- Holds a spray tip on its nozzle body, and is opened by hand to clean or change the tip.
- Datum: the underside of the tip's flange, z upward.
- The tip's flange is 15 mm across and 3 thick; below it, the tip is 12 mm across and must look out freely.
- A gasket on the flange is squeezed to 1.6 mm by the body's face.
- The body has a male M18 x 1.5 thread, 12 mm long from that face, and a wider shoulder above.
- Pressure is 3 bar in use and 5 at most: 88 N on the gasket's area.
- Water-based crop sprays, sun, wet gloves.
- 12,000 a year.

The cap needs a lip, a thread and a grip. PP stands up to water-based sprays and is cheap to mould. Plain PP turns brittle in the sun, so the grade must be UV-stabilised. The thread is cut afterwards on a lathe, so the mould needs no unscrewing core; at 12,000 a year the extra cut costs less than that mechanism.

The lip is 2.5 mm thick with a 12.4 mm opening, which lets the tip through and supports its flange all round. At 88 N it is sheared by only 88 / (π x 15 x 2.5) = 0.75 MPa.

Behind the thread, a relief of 18.4 mm leaves room for the flange and the cutter's run-out. The cap ends 13.5 mm above the flange's seat. The body's face lies at 4.6 mm, so nearly 9 mm of thread engages, and the mouth stops 3 mm short of the shoulder: the gasket is always squeezed first. Twelve ribs and a band 28 mm across give wet gloves a hold.

The part in CadQuery (millimetres):

```python
"""Nozzle cap. The tip's flange rests on its lip."""

import math
import cadquery as cq

DRAFT = 1
CAP_RIB_W = 2.4
CAP_BAND = 3
NOZZLE_THREAD = 18
NOZZLE_CAP_D, NOZZLE_CAP_H, NOZZLE_CAP_LIP, NOZZLE_CAP_RIBS = 28, 16, 2.5, 12
TIP_D = 12
TIP_FLANGE_T = 3


def lean(depth, draft=DRAFT):
    return depth * math.tan(math.radians(draft))


def half_section(*corners):
    """The section of a turned piece from its corners (diameter, z)."""
    return cq.Workplane("XZ").polyline([(d / 2, z) for d, z in corners]).close()


def cap_blank(d, height, bore, end, vent, ribs):
    """A screw cap before it is hollowed, mouth up and the lip's inner face at z = 0; ribs give the grip."""
    top, outside = height - end, bore + 2 * end
    body = half_section(
        (0, -end),
        (outside, -end),
        (outside + 2 * lean(height - CAP_BAND), top - CAP_BAND),
        (d - 2 * lean(CAP_BAND), top - CAP_BAND),
        (d, top),
        (0, top),
    ).revolve(360, (0, 0, 0), (0, 1, 0))
    rib_l = (d - bore) / 2 - 1
    grip = (
        cq.Workplane("XY", origin=(0, 0, top))
        .polarArray(d / 2 - 0.2 - rib_l / 2, 0, 360, ribs)
        .rect(rib_l, CAP_RIB_W)
        .extrude(-height, taper=DRAFT)
    )
    envelope = half_section(
        (0, -end), (outside - end, -end), (d + end, (d - outside) / 2), (d + end, top), (0, top)
    ).revolve(360, (0, 0, 0), (0, 1, 0))
    return (
        body.union(grip)
        .intersect(envelope)
        .cut(cq.Workplane("XY").circle(vent / 2).extrude(-end))
    )


def nozzle_cap_blank():
    return cap_blank(NOZZLE_CAP_D, NOZZLE_CAP_H, NOZZLE_THREAD, NOZZLE_CAP_LIP, TIP_D + 0.4, NOZZLE_CAP_RIBS)


result = (
    nozzle_cap_blank()
    .cut(cq.Workplane("XY").circle(NOZZLE_THREAD / 2).extrude(NOZZLE_CAP_H))
    .cut(cq.Workplane("XY").circle((NOZZLE_THREAD + 0.4) / 2).extrude(TIP_FLANGE_T))  # relief behind the thread
)
```
